- Carries one idler of a belt loop on a telescopic arm and lets the fitter tension the belt. The same part goes at the upper and lower end of the arm's stage, turned end for end.
- It lies on the stage's flat face, 40 mm wide on the smaller arm, over two M5 threads 66 mm apart along the middle.
- The idler's axis is midway between those threads and 50 mm from the stage's end. Its axle has a 12 mm spigot, 1.5 mm long, and an M8 screw. The belt's middle runs 15 mm above the block.
- A 12 mm plate closes the stage's end. An M5 × 30 tensioning screw comes through it, 10 mm to one side of the middle; from the block that is the left at one end and the right at the other.
- Pull on the axle: up to 600 N.
- 1200 a year.

Tension needs a part that slides and then stays put. This one is a plain bar of 6061, 88 × 32 × 12 mm, milled and left bare. Two slots on the M5 threads give it 5 mm of travel, and 6 mm is free before the end plate.

The tensioning screw draws on a thread in the end face. There are two such threads, 10 mm to each side of the middle, because turning the block end for end swaps the sides. One part then serves both ends of both arms.

Once tight, the two slot screws hold by friction. At about 5 kN each and a friction of 0.15 that is 1.5 kN, against a pull of 600 N.

The thickness is set by the threads: 12 mm gives the axle's M8 screw about 9 mm of thread below the spigot's seat and leaves metal round the M5 threads in the end. A shallow 12.1 mm seat takes the axle's spigot, so the belt's pull does not shear the screw.

The part in build123d (millimetres):

```python
"""Idler block. Carries an idler of a doubling belt, and slides on its slots; a jack screw pulls at +x, on either side."""

import math
from build123d import *

X, Y, Z = Vector(1, 0, 0), Vector(0, 1, 0), Vector(0, 0, 1)
PITCH = {3: 0.5, 4: 0.7, 5: 0.8, 6: 1.0, 8: 1.25, 10: 1.5, 12: 1.75}  # ISO 261, coarse
CLEAR = {3: 3.4, 4: 4.5, 5: 5.5, 6: 6.6, 8: 9, 10: 11, 12: 13.5}  # ISO 273, medium
AXLE_SEAT = (12.1, 2)


class Screws:
    """Like screws of one joint: where their heads bear, and the way their shanks point. clinch: from there to the far face of a sheet that has nuts for them."""

    def __init__(self, d, length, way, seats, head="ISO4762", washer=False, clinch=0):
        self.d, self.length, self.way, self.head, self.washer, self.clinch = d, length, Vector(way), head, washer, clinch
        self.seats = [Vector(seat) for seat in seats]

    def moved(self, place):
        """The same screws, seen from a frame in which theirs lies at place."""
        way = (place * Pos(self.way)).position - place.position
        return Screws(self.d, self.length, way, [(place * Pos(seat)).position for seat in self.seats], self.head, self.washer, self.clinch)

    def seen_from(self, own, other):
        return self.moved(other.inverse() * own)


def grid(xs, ys, zs):
    """All points of these coordinates; a single number stands for itself."""
    xs, ys, zs = ([v] if isinstance(v, (int, float)) else v for v in (xs, ys, zs))
    return [Vector(x, y, z) for x in xs for y in ys for z in zs]


def pair(middle, apart):
    return middle - apart / 2, middle + apart / 2


def frame(at, z_dir, x_dir=None):
    return Plane(Vector(at), x_dir or (Y if abs(z_dir.X) > 0.9 else X), z_dir).location


IDLER_BLOCK, IDLER_BLOCK_SLOTS, IDLER_BLOCK_JACK = (88, 32, 12), 66, 10


def rounded(corners):
    """The edges along corners (u, v) or (u, v, radius), from the first to the last."""
    points, edges = [Vector(c[0], c[1]) for c in corners], []
    here = points[0]
    for before, at, after, corner in zip(points, points[1:], points[2:], corners[1:]):
        start = end = at
        if len(corner) > 2:
            u, v = (before - at).normalized(), (after - at).normalized()
            half = math.radians(u.get_angle(v)) / 2
            start, end = (at + way * (corner[2] / math.tan(half)) for way in (u, v))
        if (start - here).length > 1e-6:
            edges.append(Edge.make_line(here, start))
        if len(corner) > 2:
            edges.append(Edge.make_three_point_arc(start, at + (u + v).normalized() * (corner[2] / math.sin(half) - corner[2]), end))
        here = end
    return edges + [Edge.make_line(here, points[-1])]


def outline(corners):
    """A sketch through corners (u, v) or (u, v, radius)."""
    start = next((k for k, c in enumerate(corners) if len(c) == 2), None)
    if start is None:
        middle = tuple((a + b) / 2 for a, b in zip(corners[0][:2], corners[-1][:2]))
        return Face(Wire(rounded([middle, *corners, middle]))).clean()
    return Face(Wire(rounded([*corners[start:], *corners[:start + 1]])))


def oblong(us, vs, r=0):
    (u0, u1), (v0, v1) = sorted(us), sorted(vs)
    return [(*c, r) if r else c for c in ((u0, v0), (u1, v0), (u1, v1), (u0, v1))]


def slab(axis, span, corners, mode=Mode.ADD):
    """An outline, extruded along an axis over span. Its corners are (y, z) across x, (x, z) across y, and (x, y) across z."""
    plane = {"x": Plane.YZ.offset(span[0]), "y": Plane.XZ.offset(-span[0]), "z": Plane.XY.offset(span[0])}[axis]
    extrude(plane * outline(corners), amount=abs(span[1] - span[0]), dir={"x": X, "y": Y, "z": Z}[axis] * math.copysign(1, span[1] - span[0]), mode=mode)


def rounds(d, points, way, start, end, mode=Mode.ADD):
    """Cylinders that run from start to end along way, measured from each of the points."""
    with Locations(*[frame(Vector(p) + way * start, way) for p in points]):
        Cylinder(d / 2, end - start, align=(Align.CENTER, Align.CENTER, Align.MIN), mode=mode)


def holes(d, points, way, start, end):
    rounds(d, points, way, start, end, Mode.SUBTRACT)


def tapped(screws, through=0):
    """Threads for screws: blind, or as far as through from their heads."""
    pitch = PITCH[screws.d]
    holes(screws.d, screws.seats, screws.way, 0, through or screws.length + 2 * pitch)
    if not through:
        holes(round(screws.d - pitch, 1), screws.seats, screws.way, 0, screws.length + 4 * pitch)


def axle_seat(place, t):
    """The thread and the spigot's seat for an idler's axle, in a plate t thick."""
    way = -Plane(place).z_dir
    holes(8, [place.position], way, 0, t)
    holes(AXLE_SEAT[0], [place.position], way, 0, AXLE_SEAT[1])


length, width, t = IDLER_BLOCK
with BuildPart() as part:
    slab("z", (0, t), oblong(pair(0, length), pair(0, width), 2))
    for x in pair(0, IDLER_BLOCK_SLOTS):
        slab("z", (0, t), oblong(pair(x, CLEAR[5] + 5), pair(0, CLEAR[5]), 2.7), Mode.SUBTRACT)
    axle_seat(Pos(0, 0, t), t)
    tapped(Screws(5, 14, -X, grid(length / 2, pair(0, 2 * IDLER_BLOCK_JACK), t / 2)))

result = part.part
```
